Everything heavy in a 4 kg indoor robot stands on this base, whose top is 20 mm below the wheel axis; up to 30 N acts on a wheel at x ±97.5, and 1,000 bases are needed a year. Measured from the robot's centre, M3 fixings go to the tub at (±75, ±50), motor brackets at (±75.5, ±36), end frames at x -54, -27 and 48, y ±61.5, a servo bracket at (-25.5, -44) and (40.5, -44), a battery strap at (0, -27.2) and (0, 63.2), and board pillars at (±40, -22) and (±66, 53), while 4 mm pegs of the battery stops enter at (±44.5, -6) and (±44.5, 42). Motors of 40 to 50 mm diameter lie on the axis outside x ±66, a 13.56 MHz reader of 44 x 26 sits in the centre at the base's own level, and its plugged lead passes down at (58, 33), in a split rubber grommet made for an 8 mm hole in 2 mm sheet.

All the fixings lie in one plane, so a flat plate will do: 2 mm S355, laser-cut and zinc plated, with no bend to upset positions. Nuts and studs are clinched in, because nobody can hold a nut once the plate is in the tub.

- **Waist:** the plate narrows to 120 wide over the middle 54, since the motors hang below its level. Wings reach out to x ±82 under the bracket feet.
- **Strength:** 30 N acts 37.5 outside the waist. The two wings there, 41 wide and 31 beside the lead notch, see 30 x 37.5 / (72 x 2² / 6) = 23 MPa.
- **Window:** 66 x 42 keeps steel 8 to 11 away from the reader, as steel would choke its field.
- **Lead notch:** an 8 mm hole is open to the edge through a 5.5 throat, so a lead with its plug on can be laid in sideways.

CAD program (build123d, mm):

```python
"""Chassis. The origin is on the floor under the robot's centre, 36 mm below the wheel axis; z points up."""

from functools import cache
from build123d import *

M3_CLEAR = 3.4
CHASSIS_Z = 14
CHASSIS_SCREWS = [(x, y) for x in (-75, 75) for y in (-50, 50)]
SHEET = 2
CLINCH_D = 4.2
CHASSIS_HALF = (82, 68)
CHASSIS_WAIST = (60, 27)
READER_WINDOW, GROMMET_AT, GROMMET, THROAT_W, THROAT_ANGLE = (66, 42), (58, 33), (6, 8, 11), 5.5, -55
FRAME_FOOT_Y = 56
FRAME_SCREW_Y = 61.5
FRAME_SCREW_XS = (-54, -27, 48)
FRAME_XS = (-62, 54)
BATTERY_Y = 18
STOP_PEGS = [(44.5, -24), (44.5, 24)]
STRAP_SCREW = 45.2
BOARD_SCREWS = [(-40, -22), (40, -22), (-66, 53), (66, 53)]
FOOT_STUD = (75.5, 36)
BRACKET_SCREWS = [(-25.5, -44), (40.5, -44)]


def outline(points):
    """A closed outline through (x, y) or (x, y, corner radius)."""
    with BuildSketch() as sketch:
        with BuildLine():
            Polyline([p[:2] for p in points], close=True)
        make_face()
        for x, y, r in (p for p in points if len(p) == 3 and p[2]):
            fillet(sketch.vertices().sort_by_distance((x, y, 0))[0], r)
    face = sketch.face()
    return face if face.normal_at().Z > 0 else -face


def mirrored(half):
    """The whole of an outline whose right half is given."""
    return [*half, *((-p[0], *p[1:]) for p in reversed(half))]


MOTOR_STUDS = [(side * FOOT_STUD[0], end * FOOT_STUD[1]) for side in (1, -1) for end in (-1, 1)]
FRAME_SCREWS = [(x, side * FRAME_SCREW_Y) for side in (-1, 1) for x in FRAME_SCREW_XS]
STRAP_SCREWS = [(0, BATTERY_Y + side * STRAP_SCREW) for side in (-1, 1)]
CHASSIS_NUTS = FRAME_SCREWS + BRACKET_SCREWS + STRAP_SCREWS


@cache
def make_chassis():
    """A flat plate with a wing under each foot of the motor brackets."""
    (half_x, half_y), (waist_x, waist_y) = CHASSIS_HALF, CHASSIS_WAIST
    side = [(waist_x, waist_y, 2), (half_x, waist_y, 3), (half_x, FRAME_FOOT_Y, 6), (-FRAME_XS[0], half_y, 6)]
    with BuildPart() as chassis:
        with BuildSketch(Plane.XY.offset(CHASSIS_Z)):
            add(outline(mirrored([*((x, -y, *r) for x, y, *r in reversed(side)), *side])))
            RectangleRounded(*READER_WINDOW, 3, mode=Mode.SUBTRACT)
            with Locations(GROMMET_AT):  # open to the edge, so that the reader's lead is laid in sideways
                Circle(GROMMET[1] / 2, mode=Mode.SUBTRACT)
                Rectangle(GROMMET[2], THROAT_W, THROAT_ANGLE, (Align.MIN, Align.CENTER), Mode.SUBTRACT)
            with Locations(CHASSIS_SCREWS + BOARD_SCREWS):
                Circle(M3_CLEAR / 2, mode=Mode.SUBTRACT)
            with Locations(MOTOR_STUDS):
                Circle(3 / 2, mode=Mode.SUBTRACT)
            with Locations(CHASSIS_NUTS + [(side * x, BATTERY_Y + y) for side in (-1, 1) for x, y in STOP_PEGS]):
                Circle(CLINCH_D / 2, mode=Mode.SUBTRACT)
        extrude(amount=SHEET)
    return chassis.part


result = make_chassis()
```
